Four 13 mm motor cables and up to nine 6 mm sensor cables cross an open stretch under the deck of a pallet car, and they need a support that keeps them in their lanes and off the wheels below. It lies on two cross tubes, each 100 mm wide, with one M4 thread each on their centre lines, 370 mm apart; measured from the first tube's centre, away from the second, the cables drop down at 175 mm, and beyond the second tube they drop at 100 mm. Where the motor cables run, each M4 screw also holds a clamp for all four, centred on it, 84 mm wide across the cables, 20 long and 22 high. There are 80 mm of height above the tubes, some dust and drips get in, and 120 are needed a year.

The cables weigh little, so this is a tray rather than a beam. I fold a U from 1.5 mm galvanised sheet, which needs no paint against drips.

Side by side, four 13 mm cables take 52 mm and nine 6 mm ones 54. An inside width of 147 leaves room between the two groups and for the screws in the middle. The clamps on these screws keep the motor cables in their lanes and leave 31.5 on each side, where the thin cables pass four abreast, 24 wide. Sides 30 high hold three layers of the thin cables and stay well below the deck; the open top lets cables be laid in, not threaded.

It is 560 long. It starts 155 mm before the first tube's centre, just short of the drop, and ends 35 past the second one's, still resting on that tube. The two 4.5 mm holes therefore sit off centre, at 125 and 245 from the middle. Cables cross the cut ends, so those must be free of burrs.

CAD program (CadQuery, mm):

```python
"""Cable duct. The origin is under the middle of its floor; the first tube's centre is at y = -125, and the second one's at y = 245."""

import cadquery as cq

CROSS_W = 100
WHEELBASE = 1500
PAD_L = 270
CROSS_YS = [0, *(s * WHEELBASE / 2 + k * (PAD_L + CROSS_W) / 2 for s in (-1, 1) for k in (-1, 1))]
DUCT_Y = 690
DUCT_L = 560
DUCT_W = 150
DUCT_H = 30
DUCT_T = 1.5
CLEAR = {3: 3.4, 4: 4.5, 5: 5.5, 6: 6.6, 8: 9, 10: 11, 12: 13.5, 16: 17.5}

inside = (
    cq.Workplane("XY", origin=(0, 0, DUCT_T))
    .box(DUCT_W - 2 * DUCT_T, DUCT_L, DUCT_H - DUCT_T, centered=(True, True, False))
    .faces("<Z").edges("|Y").fillet(DUCT_T)
)

mouths = (
    cq.Workplane("XY")
    .pushPoints([(0, y - DUCT_Y) for y in CROSS_YS[-2:]])
    .circle(CLEAR[4] / 2)
    .extrude(DUCT_T)
)

duct = (
    cq.Workplane("XY")
    .box(DUCT_W, DUCT_L, DUCT_H, centered=(True, True, False))
    .faces("<Z").edges("|Y").fillet(2 * DUCT_T)
    .cut(inside)
    .cut(mouths)
)

result = duct
```
